The index finger of a prosthetic hand has a metal bone that ends short of the tip. This part carries on from there: it fills the silicone skin and holds a force sensor. From the bone's end face, x runs to the fingertip.

- Bone: a 6 x 6 mm tang, 12 mm long, on the axis, with a 2.5 mm hole along it for the sensor's lead.
- Skin: stretched over this part. Room inside it is about 14 x 16 mm at the bone and 10 x 10 mm at the tip.
- Sensor: a 9 mm head on a stem 4 mm across and 5 mm long. It seats at x = 44, 3 mm off the axis toward the middle finger, and faces forward.
- The lead must run hidden from sensor to bone.
- Load: 60 N from the palm side at x = 40.
- Five a year.

The lead decides the process. Its way slants 3 mm over 32 mm inside a tapering finger shape, which printing gives for nothing, so the core is printed in resin.

A socket 6.2 mm square and 13 mm deep takes the tang with 0.1 mm of glue on each side and 1 mm beyond its end. The 60 N act 34 mm ahead of the tang's middle, so 2 Nm press on the socket with about 15 MPa at its ends. At least 2.5 mm of resin stands round it. Just ahead of the socket, bending is under 8 MPa.

At the front a hole 4.2 mm across and 5.5 mm deep takes the sensor's stem, and the flat face round it carries the head. A 3 mm way joins this hole to the socket, and starts at the hole through the tang. The outside follows the inside of the skin, so the skin lies on it without hollows.

The model, in FreeCAD:

```python
"""Index core. Here x = 0 is the knuckle's axis, 38 mm behind the bone's end face."""

import math

import FreeCAD as App
import Part
from FreeCAD import Vector

PLAY = 0.1
INDEX_BONE, INDEX_END = 38, 86
TANG = (6, 12)
FINGER_SKIN = 1.2
INDEX_ROWS = [(-8, -9.5, 9.3, -9.3, 9.3, 3.4), (14, -9, 9, -9.3, 9.3, 3.4), (34, -8.5, 8.5, -9.2, 9.2, 3.2), (48, -8, 8, -7.8, 8, 2.6), (66, -7, 7, -7.6, 5, 2.3), (INDEX_END, -6, 6, -9, 3, 2.1)]
TIP_Z = -3


def section(x, y0, y1, z0, z1, n):
    """An outline across X; n = 2 is an ellipse, 5 nearly square."""
    power = lambda v: math.copysign(abs(round(v, 9)) ** (2 / n), v)
    fine = [Vector(x, (y0 + y1 - (y1 - y0) * power(math.cos(t))) / 2, (z0 + z1 - (z1 - z0) * power(math.sin(t))) / 2) for t in (k * math.pi / 120 for k in range(241))]
    run = [0]
    for a, b in zip(fine, fine[1:]):
        run.append(run[-1] + (b - a).Length)
    points = []
    for k in range(24):
        s = run[-1] * k / 24
        i = sum(r <= s for r in run) - 1
        points.append(fine[i] + (fine[i + 1] - fine[i]) * ((s - run[i]) / (run[i + 1] - run[i])))
    curve = Part.BSplineCurve()
    curve.interpolate(Points=points, PeriodicFlag=True, Parameters=[float(k) for k in range(25)])
    return Part.Wire([curve.toShape()])


def even(rows, count):
    """Rows at even steps, on curves that pass through the given ones and never overshoot them."""
    steps = [math.hypot(b[0] - a[0], max(abs(v - u) for u, v in zip(a[1:5], b[1:5]))) for a, b in zip(rows, rows[1:])]
    rates = [[(v - u) / h for u, v in zip(a, b)] for a, b, h in zip(rows, rows[1:], steps)]
    slopes = [rates[0], *([2 * p * q / (p + q) if p * q > 0 else 0 for p, q in zip(a, b)] for a, b in zip(rates, rates[1:])), rates[-1]]
    out = []
    for i in range(count):
        s, k = i * sum(steps) / (count - 1), 0
        while k < len(steps) - 1 and s > steps[k]:
            s, k = s - steps[k], k + 1
        t, h = s / steps[k], steps[k]
        out.append([(1 + 2 * t) * (1 - t) ** 2 * a + t * (1 - t) ** 2 * h * p + t * t * (3 - 2 * t) * b + t * t * (t - 1) * h * q
                    for a, b, p, q in zip(rows[k], rows[k + 1], slopes[k], slopes[k + 1])])
    return out


def body(rows, wall, count):
    """The room inside a smooth solid through rows; it runs out past the open ends."""
    near = [(rows[max(k - 1, 0)], rows[min(k + 1, len(rows) - 1)]) for k in range(len(rows))]
    rows = [(r[0], *(r[i] + wall * math.hypot(1, (b[i] - a[i]) / (b[0] - a[0])) * (1 if i % 2 else -1) for i in range(1, 5)), r[5]) for r, (a, b) in zip(rows, near)]
    rows[0] = (rows[0][0] - wall / 3, *rows[0][1:])
    rows[-1] = (rows[-1][0] + wall / 3, *rows[-1][1:])
    return Part.makeLoft([section(*row) for row in even(rows, count)], True, False, False, 8)


TIP_SEAT = Vector(INDEX_END - 4, 0, TIP_Z)

tang_end = Vector(INDEX_BONE + TANG[1], 0, 0)
core = body(INDEX_ROWS, FINGER_SKIN, 28)
core = core.common(Part.makeBox(TIP_SEAT.x - INDEX_BONE, 40, 40, Vector(INDEX_BONE, -20, -20)))
half = TANG[0] / 2 + PLAY
core = core.cut(Part.makeBox(tang_end.x + 1, 2 * half, 2 * half, Vector(0, -half, -half)))
core = core.cut(Part.makeCylinder(4.2 / 2, 5.5, TIP_SEAT - Vector(5.5, 0, 0), Vector(1, 0, 0)))
core = core.cut(Part.makeCylinder(3 / 2, 29, tang_end, TIP_SEAT - tang_end))  # the sensor's lead

result = core
Part.show(result)
```
